A fine capillary measures the flow in a gas flow controller. This part holds its two ends and seals them to the controller's body.

Datum: centre of the underside, on the body's top face.
- Body ports at x = ±8: counterbore 7.8 x 1, bead 5.8 across, 0.2 high. Each takes a metal gasket, 7.7 across and 2.1 thick, into which both beads must sink 0.1. Nothing else lies between the faces.
- M4 x 16 screws at (±8, ±7.9) also hold a 3 mm foot on top, and need 6 of thread in the body.
- Capillary: 0.6 outside, legs upright at x = ±8, ends at z = 2.6, leak-tight.
- A cover, 23 wide inside, slides down over the part. Two M3 screws hold it from the back, at x = ±13, z = 3.5.
- Room along x: −16.5 to 20.
- Pure, partly toxic gas at 10 bar, and vacuum.
- 1,000 a year.

Gas touches it and the capillary is brazed in, so the plate is 316L, milled from flat bar and electropolished.

It is 7 thick: 16 − 3 − 7 leaves the screws their 6 mm in the body. At 22.9 wide it fits the cover with 0.05 each side and so locates it. The length is 32.

The seals set the port depth. A 2.1 gasket with 0.1 of bite on each side leaves 1.9 between beads, or 2.3 between the port floors. The body gives 1.0, so the counterbores here are 1.3 deep, with the same bead.

From each port a 0.65 hole runs up through the plate. The capillary's leg sits in it for 4.3 mm with 0.025 round it, a gap that braze fills.

Two M3 threads, 5.5 deep, enter the back edge for the cover and pass the M4 holes with 1.25 of wall.

CAD program (build123d, mm):

```python
"""Sensor plate."""

from collections import namedtuple
from math import radians, tan
from build123d import *

UP = (0, 0, 1)
FRONT = (0, -1, 0)
ON_BASE = (Align.CENTER, Align.CENTER, Align.MIN)
PITCHES = {3: 0.5, 4: 0.7, 5: 0.8, 12: 1.75, 26: 0.75}  # every other thread has the fine pitch
FINE = 1
DRILL_ANGLE = 140
BOLT_HOLE = 4.5
SEAL_D, SEAL_DEPTH, PORT_D, PORT_DEPTH = 7.8, 1, 4.6, 2
BEAD_D, BEAD_W, BEAD_H, BEAD_FLANK = 5.8, 0.2, 0.2, 0.6  # the W-seal bead on each port's floor; its burnishing to 300 HV is left out
RETAINER_T = 0.3
COVER_SCREW_X = 13
TAP_X = 8
SENSOR_L = 32
SENSOR_W = 22.9
SENSOR_T = 7
SENSOR_SCREW_Y = 7.9
SMALL_SCREW = 3
CAPILLARY_D = 0.6
Bore = namedtuple("Bore", "at way d depth kind lead", defaults=["drill", None])


def pitch(d):
    return PITCHES.get(d, FINE)


def point(d):
    """Height of a drill's point."""
    return d / 2 / tan(radians(DRILL_ANGLE / 2))


def port(x, z=0, way=UP, depth=PORT_DEPTH, floor=SEAL_DEPTH):
    """A W-seal port: counterbore with its bead, and bore."""
    return [Bore((x, 0, z), way, SEAL_D, floor, "seal"), Bore((x, 0, z), way, PORT_D, depth)]


SENSOR_SCREWS = [(sx * TAP_X, sy * SENSOR_SCREW_Y) for sx in (-1, 1) for sy in (-1, 1)]
SENSOR_HOLES = [Bore((x, y, 0), UP, BOLT_HOLE, SENSOR_T + 0.3) for x, y in SENSOR_SCREWS] + [
    h for x in (-TAP_X, TAP_X) for h in port(x, floor=SEAL_DEPTH + RETAINER_T) + [Bore((x, 0, 0), UP, CAPILLARY_D + 0.05, SENSOR_T + 0.3)]]
COVER_THREADS = [Bore((s * COVER_SCREW_X, SENSOR_W / 2, SENSOR_T / 2), FRONT, SMALL_SCREW, 5.5, "tap") for s in (-1, 1)]


def bead(top):
    """The section of a port's bead, from its outer edge down its flank into the bore."""
    r = BEAD_D / 2
    return [(r, top), (r - BEAD_W, top), (r - BEAD_W - BEAD_FLANK, top + BEAD_FLANK)]


def holes(bores):
    """Cuts holes into the part that is being built."""
    for at, way, d, depth, kind, lead in bores:
        floors = [[(d / 2, depth), (0, depth + (kind == "drill") * point(d))]]
        if kind == "tap":
            small, deep = d - (lead or pitch(d)), depth + 2 * (lead or pitch(d))
            floors.append([(small / 2, deep), (0, deep + point(small))])
        if kind == "seal":
            floors = [[(d / 2, depth), (BEAD_D / 2, depth), *bead(depth - BEAD_H), (0, depth - BEAD_H + BEAD_FLANK)]]
        back = 0 if max(map(abs, way)) == 1 else d / 2  # a slanted drill enters through the counterbore
        for floor in floors:
            with BuildSketch(Plane.XZ) as tool:
                Polygon((0, -back), (floor[0][0], -back), *floor, align=None)
            add(Plane(at, z_dir=way) * Rot(0, 0, 50) * Solid.revolve(tool.sketch.face(), 360, Axis.Z), mode=Mode.SUBTRACT)


with BuildPart() as p:
    Box(SENSOR_L, SENSOR_W, SENSOR_T, align=ON_BASE)
    holes(SENSOR_HOLES + COVER_THREADS)

result = p.part
```
